Two of these lie along the top of a therapy cart's welded frame and carry a robot arm; 400 a year, drilled alike. From the end at the handle, 30 mm square posts meet it from below at 40, 375 and 605 mm, their tops 30 mm under its upper face. On top it takes M4 screws at 50, 130, 175, 232, 272, 330 and 630 mm, and the handle's M6 at 14 and 86 mm. One side takes M4 at 237 and 267 mm. The arm's steel plate lies on top, tapped M8 at 420, 474 and 528 mm; its screws must enter from below. The arm pushes or pulls with up to 700 N between the last two posts, and the handle with 250 N, 188.5 mm beyond the rail's end.

The rail has to match 30 mm posts and take screws from three sides, so I saw it from 30 x 30 x 2 mm square steel tube, 650 mm long, which welds straight onto them. A 2 mm wall is too thin to tap, so the M4 places get 6 mm holes and the M6 places 9 mm holes, both for rivet nuts.

At the three M8 places the lower wall has a 14 mm hole that lets the screw's head through, and the upper wall a 9 mm one. The head then bears inside on the upper wall, and tightening can't crush the tube.

That is also the weakest section. 700 N in the middle of the 230 mm between posts gives 40 N m, and with both holes taken off the section modulus is about 1,190 mm³, so the stress is 34 MPa. The handle bends it by 49 N m at its inner screw: 33 MPa. S235 yields at 235.

CAD program (build123d, mm):

```python
"""Long rail. It runs along z from its end at the handle; its upper face looks toward +X, and the side with two M4 places toward -Y."""

from build123d import *

CUP_X = -88
TUBE = 30
TUBE_T = 2
TUBE_R = 3
RAIL_X = (-340, 310)
STAY_XS, CAP_POST_XS = (-210, -165), (-290, -10, 290)
HANDLE_FOOT_XS = (-326, -254)
PLATE_BOLT_XS = (80, 134, 188)
NUT_HOLE = 6
LARGE_NUT_HOLE = 9
DOWN = (Align.CENTER, Align.CENTER, Align.MAX)
CLEAR = {2: 2.4, 2.5: 2.9, 3: 3.4, 4: 4.5, 5: 5.5, 6: 6.6, 8: 9, 12: 13}  # clearance holes
HEAD = {2: 3.8, 2.5: 4.5, 3: 5.5, 4: 7, 5: 8.5, 6: 10, 8: 13}  # ISO 4762


def radial(r, z, turns):
    """Places round the z axis whose own z points outward."""
    return [Rot(Z=a) * Pos(r, 0, z) * Rot(Y=90) for a in turns]


def drill(places, d, depth):
    """Holes of one size, each running down its place's z."""
    with Locations(*places):
        Cylinder(d / 2, depth, align=DOWN, mode=Mode.SUBTRACT)


SWITCH_SCREW_XS = (CUP_X - 20, CUP_X + 20)


def wall_holes(turn, zs, d=NUT_HOLE):
    """Holes in one wall of a tube, for M4 rivet nuts unless another size is given."""
    return [(radial(TUBE / 2, z, [turn])[0], d) for z in zs]


LIFT_SCREW_XS = (CUP_X - 15, CUP_X + 15)
RAIL_HOLES = (wall_holes(0, [x - RAIL_X[0] for x in STAY_XS + CAP_POST_XS + SWITCH_SCREW_XS]) + wall_holes(270, [x - RAIL_X[0] for x in LIFT_SCREW_XS])
              + wall_holes(0, [x - RAIL_X[0] for x in HANDLE_FOOT_XS], LARGE_NUT_HOLE)
              + [hole for turn, d in ((0, CLEAR[8]), (180, HEAD[8] + 1)) for hole in wall_holes(turn, [x - RAIL_X[0] for x in PLATE_BOLT_XS], d)])
length = RAIL_X[1] - RAIL_X[0]
holes = RAIL_HOLES

with BuildPart() as piece:
    with BuildSketch():
        RectangleRounded(TUBE, TUBE, TUBE_R)
        RectangleRounded(TUBE - 2 * TUBE_T, TUBE - 2 * TUBE_T, TUBE_R - TUBE_T, mode=Mode.SUBTRACT)
    extrude(amount=length)
    for place, d in holes:
        drill([place], d, TUBE_T + 1)

result = piece.part
```
